Two small circuit boards sit for good in a clear polycarbonate pod inside a flooded pool cleaner, and its open top, 80 × 66 mm outside with 2 mm walls, must be closed against water at 2.5 m and a leak test at 0.5 bar. A sliding carrier with a magnet passes 3.5 mm above the pod's rim, with the carrier's screw 2.8 mm above it, and has to work switches on the board beneath, and another board stands upright inside with its edge 1 mm below the rim. The need is 20,000 a year.

The boards are never serviced, so the lid is welded on, and that calls for the pod's own polycarbonate. It is also invisible to the magnet.

A plate 2 mm thick covers the rim and leaves 1.5 mm to the magnet's carrier and 0.8 mm to its screw. Under it a step 0.8 mm deep drops into the mouth with 0.1 mm of play all round. The step locates the lid for welding and ends 0.2 mm above the upright board, which therefore can't climb out of its slots.

Over the mouth the plate is thus 2.8 mm thick. At 0.5 bar that gives 0.39 × 0.05 × (62 / 2.8)² = 9.6 MPa in its middle, if its edge is free to tilt. The weld resists that, and between rim and step the plate is only 2 mm thick: held rigidly, it would bear 0.39 × 0.05 × (62 / 2)² = 18.7 MPa there. That is for the short leak test; at 2.5 m it is half as much, 9.4 MPa, low enough for polycarbonate in water. It is injection moulded flat, parted at the welding face.

The part in build123d (millimetres):

```python
"""Pod lid, drawn in its place in the cleaner: z is up, the pod's rim lies at z = 203, and the pod's middle at x = 0, y = 12."""

import math
from build123d import *

FINE = 0.6
DECK_Z = 177
POD_Y = 12
POD = (80, 66, 26)
POD_WALL = 2


def lean(height, angle=FINE):
    return abs(height) * math.tan(math.radians(angle))


def oblong(points, size, z, corner=0, plane=Plane.XY):
    with BuildSketch(plane.offset(z)) as sketch:
        with Locations(*points):
            RectangleRounded(*size, corner) if corner else Rectangle(*size)
    return sketch.sketch


def pads(points, size, root, tip, corner=0, draft=FINE, plane=Plane.XY, mode=Mode.ADD):
    """Ribs, pads and (subtracted) pockets: size at root, narrowing toward tip."""
    less = lean(tip - root, draft)
    narrow = (size[0] - 2 * less, size[1] - 2 * less)
    add([Solid.make_loft([oblong([p], size, root, corner, plane).wire(), oblong([p], narrow, tip, corner and corner - less, plane).wire()], ruled=True)
         if corner else Solid.make_wedge(size[0], abs(tip - root), size[1], less, less, size[0] - less, size[1] - less, wedge_plane(plane, p, size, root, tip)) for p in points], mode=mode)


def wedge_plane(plane, point, size, root, tip):
    way = math.copysign(1, tip - root)
    return Plane(plane.from_local_coords((point[0] - size[0] / 2, point[1] + way * size[1] / 2, root)), x_dir=plane.x_dir, z_dir=plane.y_dir * -way)


top = DECK_Z + POD[2]
with BuildPart() as lid:
    pads([(0, POD_Y)], POD[:2], top, top + POD_WALL, corner=5)
    pads([(0, POD_Y)], [v - 2 * POD_WALL - 0.2 for v in POD[:2]], top, top - 0.8, corner=3)

result = lid.part
```
